- Steadies a bicycle's rear luggage rack by tying its front cross bar to the frame.
- Datum: the rear axle; x forward, z up, in the middle plane.
- Frame bridge: a 12 mm cross tube with an M5 screw through it, pointing at the axle, 45 degrees above level ahead. Its near face is 354 mm from the axle.
- Mudguard: its outer face is at 352 mm radius. This part is clamped in the 2 mm gap between mudguard and bridge.
- Rack bar: steel rod, 6 mm, running across at x 131, z 349. It is joined from the front.
- Load: a pull of 120 N between screw and bar, potholes included.
- Exposed to road spray.
- Number: 20,000 each year.

The gap at the bridge sets the thickness at 2 mm, so the width has to provide the strength. I use mild steel strip, 16 x 2 mm, which can be bent cold and welded to the rod.

From the 5.5 mm screw hole the strip follows the mudguard on a 353 mm mean radius as far as 65 degrees. It then runs straight for a short way and turns up in front of the rack bar on a 5 mm radius. There it lies flat against the rod for the weld.

That last bend is the weak place, because it stands about 16 mm off the straight line between screw and bar. The pull bends it with 120 N × 16 mm = 1.9 N m, and a modulus of 10.7 mm³ gives 180 MPa against a yield of 235. Powder coat goes on after welding.

The part in OpenSCAD (millimetres):

```openscad
// Rack strap.

$fn = 96;
ARC_STEPS = 40;  // per bend, fine enough for the large guard radius

GUARD_R = 352;
STRAP_T = 2;
STRAP_W = 16;
UPPER_BRIDGE_ANGLE = 45;  // the frame bridge, above level ahead of the axle
ROD_D = 6;
RACK_TILT = 4.4;
RACK_BARS = [for (k = [0:4]) -100 + 58 * k];
STRAP_R = GUARD_R + STRAP_T / 2;
STRAP_X = RACK_BARS[len(RACK_BARS) - 1] + (ROD_D + STRAP_T) / 2;
STRAP_PATH = [
    polar(STRAP_R, UPPER_BRIDGE_ANGLE) + polar(12, UPPER_BRIDGE_ANGLE - 90),
    polar(STRAP_R / cos(10), UPPER_BRIDGE_ANGLE + 10),
    rack_spot(STRAP_X, -28.3),
    rack_spot(STRAP_X, -2)
];
STRAP_BENDS = [STRAP_R, 5];
STRAP_HOLE_D = 5.5;

function polar(r, angle) = r * [cos(angle), sin(angle)];

// A point of the tilted rack, in the side view.
function rack_spot(x, z) =
    [0, 366] + polar(x, -RACK_TILT) + polar(z, 90 - RACK_TILT);

// Direction from a to b.
function heading(a, b) = atan2(b.y - a.y, b.x - a.x);

// The arc that rounds the corner b, shifted to the left by shift.
function bend(a, b, c, r, shift) =
    let (
        u = heading(a, b),
        turn = heading(b, c) - u,
        side = sign(turn),
        start = b - polar(r * tan(abs(turn) / 2), u),
        centre = start + polar(side * r, u + 90)
    )
    [for (i = [0:ARC_STEPS])
        centre + polar(shift - side * r, u + turn * i / ARC_STEPS + 90)];

// Straights, and an arc at each corner
function strap_line(shift) =
    let (
        p0 = STRAP_PATH[0],
        p1 = STRAP_PATH[1],
        p2 = STRAP_PATH[2],
        p3 = STRAP_PATH[3]
    )
    concat(
        [p0 + polar(shift, heading(p0, p1) + 90)],
        bend(p0, p1, p2, STRAP_BENDS[0], shift),
        bend(p1, p2, p3, STRAP_BENDS[1], shift),
        [p3 + polar(shift, heading(p2, p3) + 90)]
    );

function reversed(points) = [for (i = [len(points) - 1:-1:0]) points[i]];

module blank() {
    rotate([90, 0, 0])
        linear_extrude(height = STRAP_W, center = true)
            polygon(concat(
                strap_line(STRAP_T / 2),
                reversed(strap_line(-STRAP_T / 2))
            ));
}

module bore() {
    rotate([0, 90 - UPPER_BRIDGE_ANGLE, 0])
        translate([0, 0, STRAP_R])
            cylinder(d = STRAP_HOLE_D, h = 6, center = true);
}

difference() {
    blank();
    bore();
}
```
